Two supply leads from a test cabinet plug into a stand's pedestal from above, and this part holds their panel sockets. It mounts on a flat upright strap, 2 mm thick and from 98 to 118 mm above the bed, over two M5 threads in the pedestal behind, 48 mm apart and 108 mm above the bed; the sockets have M12 x 1 bodies, 16 mm rims and 11 mm of length behind the rim, where 6 mm cables arrive from below, and the plugs are 15 mm across. Allow for a hand pushing or pulling with 100 N on a plug, indoors. Two are made a year.

Plugs that enter from above want a level shelf, and the strap wants an upright face, so a piece of extruded angle does both. I saw 68 mm from 40 × 40 × 4 mm 6061-T6, then drill, tap and paint it.

The shelf is at the top and the other leg hangs down to the strap's lower edge, so the strap backs its lower half. Its two 5.5 mm holes lie 30 mm below the upper edge, well under the sockets' 11 mm tails, so a key reaches the screws. They leave 7 mm to each end.

The sockets screw straight into M12 x 1 threads, four turns in the 4 mm wall. They stand 28 mm apart, which leaves 13 mm between plugs for fingers, and 22 mm out from the strap. A 100 N push there bends the shelf's root, 18 mm away, to 1,800 / 181 = 10 MPa.

The model, in build123d:

```python
"""Connector angle. It hangs on two screws of a strap, and carries the sockets for the test cabinet's leads. The origin is on its upper edge, at the strap's face and 138 mm above the bed; y points up, and z out from the strap."""

from build123d import *

CLEAR = {2: 2.4, 2.5: 2.9, 3: 3.4, 4: 4.5, 5: 5.5, 6: 6.6, 8: 9, 10: 11, 12: 13.5}
PORT_D = 12
HOOD_Z = 98
HOOD_ROW_Z = 108
FRONT_STRAP_X = range(-96, 97, 48)
CONNECTOR_ANGLE, CONNECTOR_ANGLE_X, STAND_PORTS = (40, 4, 68), 72, (-14, 14)  # on the right pedestal's strap: leg, wall, long
UNDER = (Align.CENTER, Align.CENTER, Align.MAX)
OVER = Rot(X=180)


def facing(point, normal):
    """A place on a face that looks along normal."""
    return Plane(origin=point, z_dir=normal).location


def on(points, z=0, frame=Pos(), down=False):
    """Places at these points of a frame's plane at height z, looking up or down."""
    return [frame * Pos(x, y, z) * (OVER if down else Pos()) for x, y in points]


def outline(points, plane=Plane.XY):
    """A sketch through (x, y) or (x, y, corner radius)."""
    with BuildSketch(plane) as sketch:
        Polygon(*[p[:2] for p in points], align=None)
        for x, y, *radius in points:
            if radius:
                fillet(sketch.vertices().sort_by_distance((x, y, 0))[0], radius[0])
    return sketch.sketch


def holes(places, d, depth, mode=Mode.SUBTRACT):
    """Round holes that go into the face at each place."""
    with Locations(*places):
        Cylinder(d / 2, depth, align=UNDER, mode=mode)


def angle_section(foot, height, wall, plane=Plane.XY):
    return outline([(0, 0), (foot, 0), (foot, wall), (wall, wall), (wall, height), (0, height)], plane)


STAND_SOCKETS = [facing((x, 0, CONNECTOR_ANGLE[0] / 2 + 2), (0, 1, 0)) for x in STAND_PORTS]
ANGLE_STRAP_SCREWS = [(x - CONNECTOR_ANGLE_X, HOOD_ROW_Z - HOOD_Z - CONNECTOR_ANGLE[0]) for x in FRONT_STRAP_X[-2:]]

leg, wall, length = CONNECTOR_ANGLE
with BuildPart() as angle:
    extrude(angle_section(leg, leg, wall, Plane.YZ.rotated((90, 0, 0))), amount=length / 2, both=True)
    holes(on(ANGLE_STRAP_SCREWS, wall), CLEAR[5], wall)
    holes(STAND_SOCKETS, PORT_D, wall)

result = angle.part
```
